The outer end of a robot's wrist reducer is open, and this cover closes it against splashing water and keeps the grease in. Measure from the case's outer face, outward. A 204 mm spigot with an O-ring 7 mm from the face stands out by 24. The case's rim is 256 mm across and 20 thick. The same twelve M10 x 50 screws, on a 232 circle, hold cover and case to the housing behind; 34 mm of their length is to be clamped, and each is tightened to about 28 kN. They pass on 4,200 N m at peak, so their grip mustn't relax. New grease is pressed in at the middle through an M10 x 1 thread. 600 a year.

The cover lies under the heads of working screws, and that picks the material. Under an M10 head, 16 mm across on an 11 mm hole, 28 kN makes 265 MPa. Aluminium would settle there and the reducer's grip would fade. Ductile iron holds it. I have it sand-cast as a shallow dish, turned, and drilled in a jig.

The rim is 14 mm thick, since the case takes 20 of the 34 clamped. It is 254 across, just inside the case's edge. The 204 mm bore slides over the spigot and its O-ring, which centres and seals the cover. The bore's mouth mustn't cut that ring: the 3 mm cord stands 0.6 mm proud, 205.2 mm across, and a plain 0.5 mm chamfer would open to only 205. So the mouth has a 20 degree lead-in, 2.5 mm long, which opens it to 205.8 and ends well short of the ring's seat.

A wall of 5 mm rises to an 8 mm end plate, whose inner face is 28 mm out. That leaves 4 mm in front of the spigot, where grease from the central thread can spread. The outer corner is bevelled.

CAD program (FreeCAD, mm):

```python
"""Drum cover."""

import math
import FreeCAD as App
import Part
from FreeCAD import Vector


def polar(r, angle):
    return r * math.cos(math.radians(angle)), r * math.sin(math.radians(angle))


def circle(d, count, start=0):
    return [polar(d / 2, start + 360 * k / count) for k in range(count)]


EDGE = 0.5  # chamfers of turned edges
CLEARANCE = 11  # M10
J5_CASE_BOLTS_GRIP = 34
J5_CASE_BOLTS_SPOTS = circle(232, 12, 15)
J5_REDUCER_SPIGOT = 204
J5_REDUCER_D = 256
J5_REDUCER_FLANGE = 20
DRUM_COVER_HEIGHT = 36
DRUM_COVER_MOUTH = (205.8, 2.5)  # d, depth: a 20 degree lead-in that clears the O-ring, 205.2 across

DRUM_COVER_RIM = J5_CASE_BOLTS_GRIP - J5_REDUCER_FLANGE
DRUM_COVER_D = J5_REDUCER_D - 2
DRUM_COVER_SECTION = [
    (0, 28),
    (J5_REDUCER_SPIGOT - 8, 28),
    (J5_REDUCER_SPIGOT, 25),
    (J5_REDUCER_SPIGOT, DRUM_COVER_MOUTH[1]),
    (DRUM_COVER_MOUTH[0], 0),
    (DRUM_COVER_D - 2 * EDGE, 0),
    (DRUM_COVER_D, EDGE),
    (DRUM_COVER_D, DRUM_COVER_RIM - EDGE),
    (DRUM_COVER_D - 2 * EDGE, DRUM_COVER_RIM),
    (214, DRUM_COVER_RIM),
    (214, 28),
    (198, DRUM_COVER_HEIGHT),
    (0, DRUM_COVER_HEIGHT),
]


def spin(section):
    """Revolves a section of (diameter, z) about the z axis."""
    points = [Vector(d / 2, 0, z) for d, z in section]
    face = Part.Face(Part.makePolygon(points + points[:1]))
    return face.revolve(Vector(0, 0, 0), Vector(0, 0, 1), 360)


piece = spin(DRUM_COVER_SECTION)

# bolt holes
holes = [Part.makeCylinder(CLEARANCE / 2, DRUM_COVER_RIM + 2, Vector(x, y, -1)) for x, y in J5_CASE_BOLTS_SPOTS]

# grease inlet, tapped M10 x 1 for a nipple or a plug
holes.append(Part.makeCylinder(10 / 2, 11, Vector(0, 0, DRUM_COVER_HEIGHT - 10)))

result = piece.cut(holes)
Part.show(result)
```
